A pump stands on its casing, which is bolted down, and its motor hangs out behind. This part props the motor on the floor. It is not anchored, and it must slide when the motor is drawn back 75 mm for service.

Heights count from the floor. Under the motor are two round bosses, Ø10, tapped M5 × 10.5 deep. Their faces point down at 43 mm, and they stand 37 mm apart along the shaft. They lie midway between two cooling fins that leave 23.7 mm between them and whose tips are at 39.4 mm. Between those fins there is 51 mm of free length, centred on the bosses. Below the fin tips the space is open.

Once the casing is bolted down, the load is small. The worst case is two people setting the pump down on this part first: 47 kg × 9.81 = 461 N. The floor gets wet. Plan for 6,000 a year.

The foot has to start in a narrow gap between fins and end on a steady sole, so it is a strap with a leg that flares below it. At 6,000 a year, die casting in A380 gives that shape in one piece, and the strap and sole come out flat without machining. It is painted.

The strap is 50 × 21 × 4 mm, which leaves 1.4 mm to the fin on each side. The leg is 24 mm long at the top, so it fits between the two M5 screws and their Ø10 washers. Its width grows from 21 to 36 mm at the sole. The sole is 14 mm long, so 461 N presses on the floor with 461/(14 × 36) = 0.9 MPa.

If one boss took the whole load, the strap would bend at the leg's edge with 461 × 6.5/(21 × 4²/6) = 54 MPa, against a yield of about 160.

Two pockets open toward the pump, with a web between them. They keep the leg's walls at 2 to 3.5 mm, where a solid leg would shrink and turn porous.

The model, in build123d:

```python
"""Motor foot. It stands on z = 0, with the top of the leg's back at x = 0 and the pump toward -x.

LEG_BACK_X and STRAP_X count along the shaft from the axis of the pump's outlet; only their difference matters here.
"""

import math
from build123d import *

DIE_DRAFT = 1.5
LEG_BACK_X, LEG_TOP, LEG_SOLE, LEG_H, LEG_WALL, LEG_WEB = 278, (24, 21), (14, 36), 39, 3, 3.5
STRAP_X, STRAP_L, STRAP_T, STRAP_SCREW_PITCH = 266, 50, 4, 37
CLEARANCE = {4: 4.5, 5: 5.5, 6: 6.6, 10: 11}  # ISO 273
FOOT_SCREW = (5, 12)


def across(x):
    """The plane square to the shaft at x; its own x and y are the foot's y and z."""
    return Plane.YZ.offset(x)


def outline(points, plane=Plane.XY):
    """A closed sketch through (u, v) corners; a third number rounds that corner."""
    with BuildSketch(plane) as sketch:
        Polygon(*[p[:2] for p in points], align=None)
        for u, v, radius in (p for p in points if len(p) == 3):
            fillet(sketch.vertices().sort_by_distance((u, v, 0))[0], radius)
    return sketch.sketch


def slope(angle):
    return math.tan(math.radians(angle))


def leg_pockets():
    """Two pockets that open toward the pump, with a web between them."""
    (top_l, top_w), sole_w = LEG_TOP, LEG_SOLE[1]
    corners = [(LEG_WEB / 2, LEG_WALL), (sole_w / 2 - LEG_WALL - 0.5, LEG_WALL), (top_w / 2 - LEG_WALL + 0.5, LEG_H - 1.5), (LEG_WEB / 2, LEG_H - 1.5)]
    with BuildPart() as pockets:
        extrude(outline([(y, z, 1.5) for y, z in corners], across(-LEG_WALL)), -top_l, taper=-2)
        fillet(pockets.faces().sort_by(Axis.X)[-1].edges(), 1)
        mirror(about=Plane.XZ)
    return pockets.part


with BuildPart() as foot:
    for z, size in ((0, LEG_SOLE), (LEG_H, LEG_TOP)):
        with BuildSketch(Plane(((z - LEG_H) * slope(1), 0, z))):
            Rectangle(*size, align=(Align.MAX, Align.CENTER))
    loft()
    with BuildSketch(Plane((STRAP_X - LEG_BACK_X, 0, LEG_H))):
        RectangleRounded(STRAP_L, LEG_TOP[1], 3)
    extrude(amount=STRAP_T, taper=DIE_DRAFT)
    fillet([e for e in foot.edges().filter_by(Axis.Y) if abs(e.center().Z - LEG_H) < 0.01 and abs(e.center().X) < 0.01], 1.2)
    add(leg_pockets(), mode=Mode.SUBTRACT)
    with BuildSketch(Plane((-LEG_TOP[0] / 2, 0, LEG_H + STRAP_T))):  # cores the strap out over the web
        RectangleRounded(LEG_TOP[0] - 1, 3 * LEG_WEB, 3)
    extrude(amount=-STRAP_T / 2, taper=30, mode=Mode.SUBTRACT)
    fillet(foot.edges(Select.LAST).group_by(Axis.Z)[0], 1)
    with BuildSketch(Plane((STRAP_X - LEG_BACK_X, 0, LEG_H))):
        with GridLocations(STRAP_SCREW_PITCH, 0, 2, 1):
            Circle(CLEARANCE[FOOT_SCREW[0]] / 2)
    extrude(amount=STRAP_T, taper=-5, mode=Mode.SUBTRACT)

result = foot.part
```
